A magnetic sensor bar reads guide tape under each end of the vehicle, and two of these hold each bar. Take the edge of the steel floor plate's top face as the datum, x outward, z up. The bar's upright back face is at x = 20, and the bar reaches from z = −8 to z = 32. It has an M5 thread in its back at z = 21, one for each bracket. The floor plate has an M5 thread at x = −12 in line with it. The bar weighs 260 g and must not nod as the vehicle crosses joints. Apart from screws, nothing magnetic may come within 20 of its back, which is why the floor stops short. Indoors and dry. 800 a year.

The sensor's magnetic clearance rules out steel, since this part crosses exactly the space that must stay clear. It is 5052 aluminium, which bends well, laser-cut 3 thick and folded once.

The foot lies on the floor plate and is 42 long: 32 from the sensor's back to the M5 screw, and 10 beyond it to the end. The leg rises 31 against the bar, with its hole at 21 and again 10 to the edge, and stays just below the bar's top. Both holes are 5.5.

Only 20 of the foot overhangs the plate, and it is 30 wide, so 260 g shared by two brackets hardly bends it. The inner bend radius is 3, one thickness. The part is symmetrical about its middle, so all four are alike. It is tumbled to take off burrs and left bare.

CAD program (CadQuery, mm):

```python
"""Tape bracket. The origin is the outer corner, at the brief's x = 20, z = 0; here x runs inward over the floor plate, y up and z along the bar."""

import cadquery as cq

THICK_SHEET = 3
TAPE_BRACKET_W = 30
TAPE_BRACKET_FOOT = 42
TAPE_BRACKET_LEG = 31
TAPE_BRACKET_EDGE = 10
CLEAR = {3: 3.4, 4: 4.5, 5: 5.5, 6: 6.6, 8: 9, 10: 11}

TAPE_FOOT_HOLE, TAPE_LEG_HOLE = TAPE_BRACKET_FOOT - TAPE_BRACKET_EDGE, TAPE_BRACKET_LEG - TAPE_BRACKET_EDGE


def bent_angle(foot, leg, thickness, width):
    """A bent angle, inner radius of one thickness: the outer corner at the origin, the foot along +x, the leg along +y."""
    return (
        cq.Workplane("XY", origin=(0, 0, -width / 2))
        .polyline([(0, 0), (foot, 0), (foot, thickness), (thickness, thickness), (thickness, leg), (0, leg)])
        .close()
        .extrude(width)
        .edges(cq.selectors.NearestToPointSelector((thickness, thickness, 0)))
        .fillet(thickness)
        .edges(cq.selectors.NearestToPointSelector((0, 0, 0)))
        .fillet(2 * thickness)
    )


result = (
    bent_angle(TAPE_BRACKET_FOOT, TAPE_BRACKET_LEG, THICK_SHEET, TAPE_BRACKET_W)
    .faces("<Y")
    .workplane(origin=(TAPE_FOOT_HOLE, 0, 0))
    .hole(CLEAR[5], THICK_SHEET)
    .faces("<X")
    .workplane(origin=(0, TAPE_LEG_HOLE, 0))
    .hole(CLEAR[5], THICK_SHEET)
)
```
